If a robot's elbow runs past its range at full speed, something has to absorb 35 J before the links collide. A steel key 9.4 mm wide, moving on a 34 mm radius, then strikes this part squarely. The key's corners have a 2.2 mm radius, so its flat front is only 5 mm wide. From contact to collision there are only 2.4° left, or 1.4 mm. The part sits at the end of the key's groove in an aluminium casting, in a pocket 12 mm wide, 10 mm deep and 5 mm long in the direction of the blow; the pocket's open side faces a wall 1.5 mm away. The pocket's inner corners have a 2.2 mm radius, and the part is glued in. It is replaced after every such hit and does nothing in normal running. One at each end of the travel makes 2,000 a year, plus spares.

Stopping 35 J in 1.4 mm takes a mean force of at least 25 kN, and I aim at 26. Rubber or urethane of this size would bottom out long before that, so I let metal yield and throw it away afterwards.

A plain slug of 6063-T6 comes close, 9.5 mm in diameter and 5 mm long, struck on its end. Its section is 71 mm², so the mean pressure is 26,000 ÷ 71 = 366 MPa on the original area. That is above the alloy's yield, but the slug thickens and hardens as it shortens, and friction on its ends adds to that. At 26 kN it shortens by 35 ÷ 26 = 1.35 mm. The key's rounded corners bite late, though, and cost about another 0.1 mm, which takes it past the 1.42 mm there is. So the slug as drawn misses: in the 1.32 mm that are left it takes only 26 × 1.32 = 34.3 J. Its alloy must change to 6061-T6, which is at least a quarter stronger and takes about 1.25 × 34.3 = 43 J in the same travel. It also pushes back harder. So a crush test must confirm the new slug, with a striker that has the key's corners, and show the peak force that the key and the casting have to bear.

Crushed by the full 1.42 mm, it has grown to about 11.2 mm across. The pocket's width of 12 mm, and its depth of 10 mm with the 1.5 mm gap in front, leave it room to do so.

It is turned from bar and tumbled. One end has a 0.5 mm chamfer and goes into the pocket first, because of the rounded corners there. It stops 0.05 mm short of the pocket's end, and the glue fills that gap.

The part in OpenSCAD (millimetres):

```openscad
// J3 buffer.

$fn = 96;

LEAD = 0.5;  // lead-in chamfer

// diameter and length of a slug
slug = 9.5;
length = 5;

module make_j3_buffer() {
    rotate_extrude()
        polygon([
            [0, 0],
            [slug / 2, 0],
            [slug / 2, length - LEAD],
            [slug / 2 - LEAD, length],
            [0, length]
        ]);
}

make_j3_buffer();
```
